Two small servo motors sit in a compartment in a robot's cast forearm. Design the lid that closes it and that a fitter opens to reach their plugs.

Datum is the centre of the compartment's machined rim. The rim is flat, 160 × 99 mm outside with 20 mm corner radii, round an opening of 137 × 77 mm. It has M4 threads at 69.5 mm either side and 39 mm above and below the centre, and one more 44 mm straight above it. The motors end 14 mm below the rim.

The lid sees grinding dust, spatter and an occasional bump, but no working load. It rides on a moving arm, so weight counts a little. Make it for 1,200 robots a year, one on each.

Nothing presses on this lid, and the motors stay 14 mm away, so a flat sheet is enough. I choose 2 mm 5052 aluminium, cut by laser, tumbled and powder-coated. Steel of the same thickness would weigh nearly three times as much on a moving arm.

The outline follows the rim, 160 × 99 mm with 20 mm corners, so no edge stands out to catch a cable or a glove. It covers the 11 to 12 mm wide land completely.

Five 4.5 mm holes match the threads. Four hold the corners; the fifth halves the 139 mm span along the upper edge. It lies 5.5 mm from the edge, in the middle of the land, and still leaves 3.25 mm of sheet outside the hole. With no bends and no inserts, the lid comes off the laser nearly finished.

The part in CadQuery (millimetres):

```python
"""Motor cover. The centre of the rim lies at x = 322, y = -81.5, and up is -y; the face at z = 0 lies on the rim."""

import cadquery as cq

CLEARANCE = {4: 4.5}
THIN = 2

cover = (
    cq.Workplane("XY", origin=(322, -81.5, 0))
    .rect(402 - 242, 131 - 32)
    .extrude(THIN)
    .edges("|Z")
    .fillet(20)
)

HUMP_SCREWS = (
    cq.Workplane("XY", origin=(322, -81.5, 0))
    .rarray(139, 78, 2, 2)
    .circle(CLEARANCE[4] / 2)
    .pushPoints([(0, 81.5 - 125.5)])
    .circle(CLEARANCE[4] / 2)
    .extrude(THIN)
)

result = cover.cut(HUMP_SCREWS)
```
